For each digit of a prosthetic hand a nut turns a motor's rotation into a pull on the finger; five per hand make 2,500 a year. Taking the screw's axis as datum, the nut runs on a greased stainless screw of 4 mm with 0.9 mm lead, inside a hard anodised aluminium bore of 7.5 mm with a 4.4 mm wide slot below, and drives a 2 mm thick link or blade by a 2 mm cross pin 5.5 mm off the axis. The motor pulls with up to 190 N, hundreds of times a day; a finger that is forced open pulls with up to 750 N, but rarely.

Thread, bore and pin all load this small piece, and two of them slide. Phosphor bronze runs well on greased stainless and on hard anodising, and is strong enough for the pin: the two 1 mm cheeks of the clevis see 750 / (2 × 2 × 1) = 188 MPa, too much for a plain plastic nut. It is left bare, since a coat would tighten the thread.

The body is 7.44 mm across, which leaves 0.06 mm in the bore. Because the link pulls 5.5 mm off the axis, the nut tilts: a length of 8.7 mm keeps the force at each end to 190 × 5.5 / 8.7 = 120 N.

A 4.2 mm wide foot slides in the slot and stops rotation. It is slit by 2.2 mm for the link. Outline and clevis are milled from drawn bar; thread and pin hole are made in a jig.

The model, in FreeCAD:

```python
"""Nut. Of bearing bronze, CuSn8: it runs on the stainless screw and in a hard anodised bore, both with PTFE grease."""

import math
import FreeCAD as App
import Part
from FreeCAD import Vector

X = Vector(1, 0, 0)
Y = Vector(0, 1, 0)
SMALL_PIN_D = 2
PRESS = 0.03
NUT_DROP = 5.5
CLEVIS_HALF, CLEVIS_GAP = 2.1, 1.1
NUT_D, NUT_ENDS, NUT_SLOT_FLOOR, NUT_FOOT = 7.5, (-4.7, 4), -2.9, -7.7
SCREW_D = 4

x0, x1 = NUT_ENDS

# Section: a round barrel over a slotted foot
radius = (NUT_D - 0.06) / 2
shoulder = -math.sqrt(radius**2 - CLEVIS_HALF**2)
barrel = Part.Arc(
    Vector(x0, CLEVIS_HALF, shoulder),
    Vector(x0, 0, radius),
    Vector(x0, -CLEVIS_HALF, shoulder),
).toShape()
foot = Part.makePolygon([
    Vector(x0, -CLEVIS_HALF, shoulder),
    Vector(x0, -CLEVIS_HALF, NUT_FOOT),
    Vector(x0, -CLEVIS_GAP, NUT_FOOT),
    Vector(x0, -CLEVIS_GAP, NUT_SLOT_FLOOR),
    Vector(x0, CLEVIS_GAP, NUT_SLOT_FLOOR),
    Vector(x0, CLEVIS_GAP, NUT_FOOT),
    Vector(x0, CLEVIS_HALF, NUT_FOOT),
    Vector(x0, CLEVIS_HALF, shoulder),
])
section = Part.Face(Part.Wire([barrel] + foot.Edges))
nut = section.extrude(X * (x1 - x0))

# Screw hole, with a lead-in at each mouth
lead = 0.2
r = SCREW_D / 2
bore = Part.Face(Part.makePolygon([
    Vector(x0, 0, 0),
    Vector(x0, 0, r + lead),
    Vector(x0 + lead, 0, r),
    Vector(x1 - lead, 0, r),
    Vector(x1, 0, r + lead),
    Vector(x1, 0, 0),
    Vector(x0, 0, 0),
])).revolve(Vector(0, 0, 0), X, 360)
nut = nut.cut(bore)

# Reamed pin hole across the clevis
pin_hole = Part.makeCylinder(
    (SMALL_PIN_D - PRESS) / 2, 2 * CLEVIS_HALF + 1, Vector(0, -CLEVIS_HALF - 0.5, -NUT_DROP), Y
)
nut = nut.cut(pin_hole)

result = nut
Part.show(result)
```
